- Carries a polishing head of 1.8 kg at x = 131 and tips 1.5° on a lifting carriage.
- Datum: column axis x = y = 0, arm's underside z = 0.
- Carriage: body x −25.5 to 24, y ±24, its tail rounded to R 29 about the column's axis, rising through the arm. M6 pivot pins on x = 0, z = 12 enter its bearings at y = ±24. Its fork's two 6 mm pins run forward under the arm's front wall at x = ±15.95, z = −4.5.
- Load cell: top at x = 31, y = 0, z = 6; an M4 bolt with disc springs rests on it.
- Head journal: 15 mm, in two 17 mm bushes 10 long, outer end at x = 89; axis y = 5, z = 4.5. A brake presses on it at x = 74 from the front.
- Head's stop pin: 3 mm, 12 from the journal's axis, reaching in to x = 86. It swings 180° with the head, and the arm stops it at y = 13.5, z = −4.
- Tower cover: stands at z = 31, x −30 to 39, y ±30, its tail rounded to R 33; M4 screws at x = 30, y = ±24.3.
- In the tower's walls: an M4 float stop in front at x = 20.5, z = 8; at the tail an M3 trim screw at y = −13, z = 4, and a shock sensor on M2.5 screws at y = −11 and 0, z = 19.
- Stop strap: 8 thick, flush with the top, x 77 to 89; M3 screws at x = 83, y = −1 and 22.
- A 7 mm harness rises from below into the tower at x = 31, y = 11.6. Leads run from the tower into the journal; one 6 mm cable leaves rearward at x = 47, z = 14.
- At the stone: 20 N up; 6 N sideways, 120 below the journal.
- 300 a year.

The head's weight makes only 1.8 × 9.81 × 0.131 = 2.3 N m about the pivots, so the space for carriage and cables sets the sizes. I mill the arm from 6061 and anodise it. One block keeps pivots and journal square without joints.

The tower end is a frame round the carriage, with 1 mm clearance at its sides and 5 mm walls that take the pivot threads. Beyond it the arm is 38 mm wide. A cable way is cut from below and leaves a 5 mm roof.

The journal lies low: its 17 mm bore reaches z = −4 and would break through a flat underside. A boss therefore drops to z = −8 and leaves 4 mm below the bore. Both bush seats are reamed in one pass from the end.

Above the load cell 10.9 mm of solid metal guides the bolt. The brake's bore enters from the front.

The model, in build123d:

```python
"""Arm."""

import functools
import math
from typing import NamedTuple
from build123d import *

PITCH = {2: 0.4, 2.5: 0.45, 3: 0.5, 4: 0.7, 5: 0.8, 6: 1, 8: 1.25}
LEAD_IN = 0.4
MID_R = 4.2
POST_D = 19
ROLLER_D = 12.5
FORK_PLAY = 0.2
FORK_X = (POST_D + ROLLER_D) / 2 + FORK_PLAY
PIVOT_Z = 12
FLOAT_STOP = (20.5, 8)
TRIM = (-13, 4)
CELL_X = 31
CELL = (13, 7)
CELL_BOLT_HEAD = (7, 2.8)
CELL_DISCS = (4.2, 8, 0.4, 5, 2.5)
CELL_WASHER = (4.3, 9, 0.8)
CELL_NUT_Z = 23
CELL_ROOF = CELL[1] - 1 + CELL_BOLT_HEAD[1] + CELL_DISCS[4] + CELL_WASHER[2]
TOWER = (-30, 39, 30, 33)
DECK_T = 31
WELL, CABLE_ROOM = (-26.5, 27.5, 25, 30), (4.5, 18, 38, 26)  # the cables' room: front, rear, start of its wide part, roof
COVER_SCREWS = [(30, -24.3), (30, 24.3)]
ARM_FRONT, ARM_END, ARM_R, BOSS_X, BOSS_DOWN, BOSS_STEP, FORK_ARCH = -8, 89, 8, 56, 8, (52, 3), (6.5, -3)
TURN_Y, TURN_Z, JOURNAL_BUSH = 5, 4.5, (15, 17, 10)
COTTER_X = 74
COTTER_UP = 8.6
COTTER_D = 8.5
GREASE_Z, OIL_HOLE = -0.5, (73.5, -4.5)
STOP_PIN_R, STOP_PIN_ANGLE = 12, 135
STRAP_X = 77
STRAP_T = 8
STRAP_SCREWS_Y = (-1, 22)
STRAP_MID = (STRAP_X + ARM_END) / 2
ARM_SLEEVE = (6.2, 12, 8)
ARM_PORT = (47, 14)
SHOCK_AT = (-5.5, 19)
SHOCK_SCREWS = 11
DOWN = (0, 0, -1)
RIGHT = (1, 0, 0)
LEFT = (-1, 0, 0)
BACK = (0, 1, 0)
FRONT = (0, -1, 0)


class Bore(NamedTuple):
    kind: str  # drill, through, flat, ream, bore, tap or sink
    at: tuple
    way: tuple
    d: float
    depth: float
    drilled: float = 0  # of a blind tapped or reamed hole
    lead: float = 0
    pitch: float = 0


class Notes:
    holes, outside, inside = [], [], []


def piece(build):
    """Builds a piece once, and notes its holes and outline on the function."""
    @functools.wraps(build)
    @functools.cache
    def make():
        Notes.holes, Notes.outside, Notes.inside = [], [], []
        part = build()
        make.holes, make.outside, make.inside = Notes.holes, Notes.outside, Notes.inside
        return part
    return make


def along(at, way, x_dir=None):
    """The place of something whose z runs this way."""
    return Plane(origin=at, z_dir=way, x_dir=x_dir).location


def across(y):
    """A sketch plane with x to the right and z up; a positive extrusion comes toward the front."""
    return Plane.XZ.offset(-y)


def span(x0, x1, y0, y1, r=0, mode=Mode.ADD):
    """A rectangle by its sides."""
    with Locations(((x0 + x1) / 2, (y0 + y1) / 2)):
        RectangleRounded(x1 - x0, y1 - y0, r, mode=mode) if r else Rectangle(x1 - x0, y1 - y0, mode=mode)


def slab(x0, x1, y0, y1, z0, z1, mode=Mode.ADD):
    """A box by its faces."""
    with Locations(((x0 + x1) / 2, (y0 + y1) / 2, (z0 + z1) / 2)):
        Box(abs(x1 - x0), abs(y1 - y0), abs(z1 - z0), mode=mode)


def round_off(sketch, corners, r):
    """Rounds the corners of a sketch that lie nearest these points."""
    fillet([min(sketch.vertices(), key=lambda v: math.dist((v.X, v.Y), c)) for c in corners], r)


def half_section(points):
    """The sketch of a round piece, from its (radius, z) corners."""
    with BuildSketch(Plane.XZ) as section:
        Polygon(*[p for p, q in zip(points, [None, *points]) if p != q], align=None)
    return section.sketch


def sink(kind, spots, way, d, depth, drilled=0, lead=0, pitch=0):
    core = {"tap": d - pitch, "ream": d - 0.2}.get(kind, d) / 2
    wall = [(d / 2 + lead, -0.01), (d / 2 + lead, 0), (d / 2, lead), (d / 2, depth)] if kind != "sink" else [(d / 2, -0.01), (d / 2, 0), (d / 2 - depth, depth)]
    floor = [(core, depth), (core, drilled)] if drilled else []
    point = max(depth, drilled) + (0.3 * 2 * core if kind == "drill" or kind == "tap" and drilled else 0)
    with BuildPart(mode=Mode.PRIVATE) as cutter:
        revolve(half_section([(0, -0.01), *wall, *floor, (0, point)]), Axis.Z)
    add([along(at, way) * cutter.part for at in spots], mode=Mode.SUBTRACT)
    Notes.holes += [Bore(kind, tuple(at), tuple(way), d, depth, drilled, lead, pitch) for at in spots]


def drill(spots, way, d, depth, through=True, lead=0):
    sink("through" if through else "drill", spots, way, d, depth, lead=lead)


def spot_face(spots, way, d, depth, lead=0):
    sink("flat", spots, way, d, depth, lead=lead)


def ream(spots, way, d, depth, through=False):
    sink("ream", spots, way, d, depth, 0 if through else depth + 0.6, LEAD_IN)


def tap(spots, way, m, depth, through=False, pitch=None):
    pitch = pitch or PITCH[m]
    sink("tap", spots, way, m, depth, 0 if through else depth + 3 * pitch, pitch=pitch)


def on(points, z, about=(0, 0)):
    return [(about[0] + x, about[1] + y, z) for x, y in points]


def facing(points, y):
    return [(x, y, z) for x, z in points]


def plan(left, right, half, r, mode=Mode.ADD):
    """The tower's plan: square toward the arm, and round about the column at its tail."""
    with BuildSketch(mode=Mode.PRIVATE) as shape:
        Circle(r)
        span(0, right, -half, half)
        span(left, right, -half, half, mode=Mode.INTERSECT)
    add(shape.sketch, mode=mode)


def tail_corners(left, _, half, r):
    return [p for s in (-1, 1) for p in ((left, s * math.sqrt(r * r - left * left)), (-math.sqrt(r * r - half * half), s * half))]


STOP_GROOVE = (STOP_PIN_ANGLE - 180, STOP_PIN_ANGLE + 5)
STRAP_SEAT = DECK_T - STRAP_T


@piece
def make_arm():
    left, right, half, _ = TOWER
    with BuildPart() as arm:
        with BuildSketch() as outline:
            plan(*TOWER)
            span(0, ARM_END, ARM_FRONT, half)
            round_off(outline, [(right, ARM_FRONT)], ARM_R)
            round_off(outline, [(right, -half), *tail_corners(*TOWER)], 2)
        extrude(amount=DECK_T)
        slab(BOSS_X, ARM_END, ARM_FRONT, half, -BOSS_DOWN, 0)
        slab(BOSS_STEP[0], BOSS_X, ARM_FRONT, half, -BOSS_STEP[1], 0)
        slab(STRAP_X, ARM_END, ARM_FRONT, half, STRAP_SEAT, DECK_T, mode=Mode.SUBTRACT)
        with BuildSketch() as well:  # room for the carriage, with a bay for the cables
            plan(*WELL)
            span(0, right - 2.5, CABLE_ROOM[0], CABLE_ROOM[1] - 0.5)
            round_off(well, [(WELL[1], -WELL[2]), (WELL[1], WELL[2]), (right - 2.5, CABLE_ROOM[0]), (right - 2.5, CABLE_ROOM[1]), *tail_corners(*WELL)], MID_R)
        extrude(amount=DECK_T, mode=Mode.SUBTRACT)
        with BuildSketch():  # room for the load cell
            span(0, CELL_X + CELL[0] / 2 + 1, -9.5, 9.5, MID_R)
        extrude(amount=CELL_ROOF, mode=Mode.SUBTRACT)
        with BuildSketch(Plane.XY.offset(CABLE_ROOM[3])):  # cable way
            span(0, BOSS_X, CABLE_ROOM[0], CABLE_ROOM[1], MID_R)
            span(CABLE_ROOM[2] + 4, BOSS_X, ARM_FRONT + 3, CABLE_ROOM[1], MID_R)
            span(CABLE_ROOM[2], BOSS_X, CABLE_ROOM[0], half - 4, MID_R)
        extrude(amount=-CABLE_ROOM[3] - BOSS_STEP[1], mode=Mode.SUBTRACT)
        drill(facing([ARM_PORT], half), FRONT, ARM_SLEEVE[1] + 0.1, 4.5)  # the 6 mm cable leaves here in a rubber sleeve, and its plug passes
        with BuildSketch(across(-half)):  # arches over the fork's pins
            with Locations(*[(s * FORK_X, FORK_ARCH[1]) for s in (-1, 1)]):
                Circle(FORK_ARCH[0])
        extrude(amount=WELL[2] - half, mode=Mode.SUBTRACT)
        with BuildSketch(Plane.YZ.offset(ARM_END)):  # the head's stop pin runs here
            with BuildLine():
                path = CenterArc((TURN_Y, TURN_Z), STOP_PIN_R, STOP_GROOVE[0] + 1, STOP_GROOVE[1] - STOP_GROOVE[0] - 1)
            SlotArc(path, 3.4)
        extrude(amount=-3.5, mode=Mode.SUBTRACT)
        ream([(ARM_END, TURN_Y, TURN_Z)], LEFT, JOURNAL_BUSH[1], ARM_END - BOSS_X + 4.2, through=True)
        for side in (-1, 1):
            tap([(0, side * half, PIVOT_Z)], (0, -side, 0), 6, half - WELL[2] + 0.5, through=True)
        spot_face([(COTTER_X, ARM_FRONT, TURN_Z + COTTER_UP)], BACK, COTTER_D, TURN_Y - ARM_FRONT + 0.5, LEAD_IN)
        tap([(COTTER_X, TURN_Y + 0.5, TURN_Z + COTTER_UP)], BACK, 3, 11.5)
        tap([(COTTER_X, ARM_FRONT, GREASE_Z)], BACK, 4, 9, through=True)
        drill(on([OIL_HOLE], DECK_T), DOWN, 3, DECK_T - TURN_Z - COTTER_UP - 2)
        tap(facing([FLOAT_STOP], -half), BACK, 4, half - WELL[2] + 0.5, through=True)
        tap([(left, *TRIM)], RIGHT, 3, 5.5, through=True)
        tap([(left, SHOCK_AT[0] + s * SHOCK_SCREWS / 2, SHOCK_AT[1]) for s in (-1, 1)], RIGHT, 2.5, 4.5, through=True)
        drill([(left, SHOCK_AT[0], SHOCK_AT[1] + 3.5)], RIGHT, 3, 4.5)
        spot_face([(CELL_X, 0, DECK_T)], DOWN, 10, DECK_T - CELL_NUT_Z)
        drill([(CELL_X, 0, CELL_NUT_Z)], DOWN, 4.1, CELL_NUT_Z - CELL_ROOF)
        tap(on(COVER_SCREWS, DECK_T), DOWN, 4, 9)
        tap([(STRAP_MID, y, STRAP_SEAT) for y in STRAP_SCREWS_Y], DOWN, 3, 6)
    return arm.part


result = make_arm()
```
